The rear end of an eight-tube peristaltic head, this part carries the rotor and joins the head to its motor; 300 a year. On the pump's axis behind its rear face lie a 3 mm panel with a 25 hole, a 6 mm bracket bored 24 and a motor housing bored 24, 4 deep. Ahead of that face come a 16 x 5 bearing from 1 to 6 mm, loaded with up to 110 N, a 40 mm rotor flange from 6.6 and tube cartridges from 11.1, and seen from the front it also holds two 7 mm tie rods at ±32, −13.5, pulled by M4 screws from behind, a 6 mm square latch bar at 39.5, −3.5, and the ends of a guard curved at radius 22.5 to 24.5 from 215° to 365°.

Bearing, rods and motor must line up, so I mill the plate from 6061. It is powder coated white with the bearing and rod seats, the spigot, the guard's groove and the latch bar's notch and thread masked: even 0.06 mm of coat a side would swell the spigot to 24.07 mm and close the notch to 5.98.

The cartridges leave 11 mm of thickness. A 43 mm recess, 5 deep, takes the rotor's flange. Behind it the 16.01 mm bearing seat has 0.1 mm of float and ends at a shoulder with a 14.4 mm bore.

A 23.95 mm spigot, 12 long, crosses panel and bracket and goes 3 mm into the motor housing, so that one diameter aligns head, bracket and motor.

The rods sit 3 mm deep in 7.1 mm seats, with 4.5 mm holes for their screws. The guard's groove is 2.2 wide and 2 deep. Only about 0.9 mm of wall remains between groove and recess, and a hand that pushes the guard inward loads it. Of 100 N close to this plate it takes nearly all, at most 2 mm up the wall; spread over 10 mm of arc that is 100 × 2 / (10 × 0.9² / 6) = 148 MPa, and 6061-T6 yields at about 240. The latch bar lies in a notch open to the side, over an M3 thread.

CAD program (build123d, mm):

```python
"""Rear plate."""

import math
from build123d import *

RIGHT = (1, 0, 0)
LEFT = (-1, 0, 0)
BACK = (0, 1, 0)
PITCH = {3: 0.5, 4: 0.7, 5: 0.8, 6: 1, 8: 1.25, 22: 1}
CLEAR = {3: 3.4, 4: 4.5, 5: 5.5}
LEAD_IN = 0.5


def row(count, pitch, middle=0):
    return [middle + (k - (count - 1) / 2) * pitch for k in range(count)]


def polar(radius, degrees, x=0, y=0):
    return x + radius * math.cos(math.radians(degrees)), y + radius * math.sin(math.radians(degrees))


END_T = 11
END_OUTLINE = [(-43.5, -36), (8.5, -36), (9.5, -27, 4.5), (28, -27), (43, -11), (43, 24), (-43.5, 24)]
RODS, ROD_D, ROD_SEAT = [(-32, -13.5), (32, -13.5)], 7, 3
STACK_HOLES = [(-19, 0), (19, 0)]
LATCH_U, LATCH_W, LATCH = 39.5, -3.5, 6
SPIGOT_D, SPIGOT_L = 24, 12
BEARING = (8, 16, 5)  # 688-2RS, with a rubber seal on each side
BEARING_SEAT = BEARING[1] + 0.01
BEARING_FLOAT = 0.1
WELL_D, WELL_DEPTH, LIP_D = 43, 5, 14.4
GUARD_R, GUARD_T, GUARD_FROM, GUARD_SPAN, GUARD_SEAT, GUARD_PLAY = 22.5, 2, 215, 150, 2, 0.4


def facing(point, way, x=None):
    """A place at point with its z along way."""
    return Plane(point, x_dir=x or (BACK if abs(way[0]) > 0.5 else RIGHT), z_dir=way).location


def block(x, y, z, mode=Mode.ADD):
    """A box between two values on each axis."""
    with Locations((sum(x) / 2, sum(y) / 2, sum(z) / 2)):
        Box(abs(x[1] - x[0]), abs(y[1] - y[0]), abs(z[1] - z[0]), mode=mode)


def rounds(points, way, d, length, mode=Mode.ADD):
    """Cylinders that stand on the points and rise along way."""
    with Locations(*[facing(p, way) for p in points]):
        Cylinder(d / 2, length, align=(Align.CENTER, Align.CENTER, Align.MIN), mode=mode)


def holes(points, way, d, depth):
    rounds(points, way, d, depth, Mode.SUBTRACT)


def tapped(points, way, d, depth):
    """Blind threads, drilled three pitches deeper."""
    holes(points, way, d, depth)
    holes(points, way, d - PITCH[d], depth + 3 * PITCH[d])


def lead_in(point, way, d, size=LEAD_IN):
    """The chamfer at a bore's mouth."""
    with Locations(facing(point, way)):
        Cone(d / 2 + size, d / 2, size, align=(Align.CENTER, Align.CENTER, Align.MIN), mode=Mode.SUBTRACT)


def outline(corners, plane=Plane.XY, radius=0):
    """A sketch through corners (x, y) or (x, y, radius)."""
    with BuildSketch() as sketch:
        flat = [c[:2] for c in corners]
        turn = sum(a[0] * b[1] - a[1] * b[0] for a, b in zip(flat, flat[1:] + flat[:1]))
        Polygon(*(flat if turn > 0 else flat[::-1]), align=None)
        for x, y, r in [(*c, radius)[:3] for c in corners]:
            if r:
                fillet(sketch.vertices().sort_by_distance((x, y, 0))[0], r)
    return sketch.sketch.moved(plane.location)


def at_z(points, z):
    return [(x, y, z) for x, y in points]


def guard_arc(past=0):
    """The rotor guard's middle line, drawn on by some degrees at both ends."""
    ends = [polar(GUARD_R + GUARD_T / 2, a) for a in row(3, GUARD_SPAN / 2 + past, GUARD_FROM + GUARD_SPAN / 2)]
    return Edge.make_three_point_arc(*ends)


inward = 1

way, back, inner = (0, 0, inward), (0, 0, -inward), inward * END_T
with BuildPart() as plate:
    extrude(outline(END_OUTLINE, radius=2), inner)
    if inward > 0:
        rounds([(0, 0, 0)], back, SPIGOT_D - 0.05, SPIGOT_L)
        holes([(0, 0, 0)], back, LIP_D, SPIGOT_L)
        chamfer(plate.edges().group_by(Axis.Z)[0], LEAD_IN)
    else:
        holes(at_z(RODS, 0), way, 7.5, 4.2)
        holes(at_z(STACK_HOLES, 0), way, 4, END_T)
    holes([(0, 0, inner)], back, WELL_D, WELL_DEPTH)
    holes([(0, 0, inner)], back, BEARING_SEAT, WELL_DEPTH + BEARING[2] + BEARING_FLOAT)
    lead_in((0, 0, inward * (END_T - WELL_DEPTH)), back, BEARING_SEAT)
    holes([(0, 0, inner)], back, LIP_D, END_T)
    holes(at_z(RODS, inner), back, ROD_D + 0.1, ROD_SEAT)
    holes(at_z(RODS, inner), back, CLEAR[4], END_T)
    with BuildSketch(Plane.XY.offset(inner)):
        SlotArc(guard_arc(GUARD_PLAY), GUARD_T + 0.2)
    extrude(amount=-inward * GUARD_SEAT, mode=Mode.SUBTRACT)
    block((LATCH_U - LATCH / 2, LATCH_U + LATCH), row(2, LATCH + 0.1, LATCH_W), (0, inner), Mode.SUBTRACT)
    tapped([(LATCH_U - LATCH / 2, LATCH_W, inner / 2)], LEFT, 3, 7.5)

result = plate.part
```
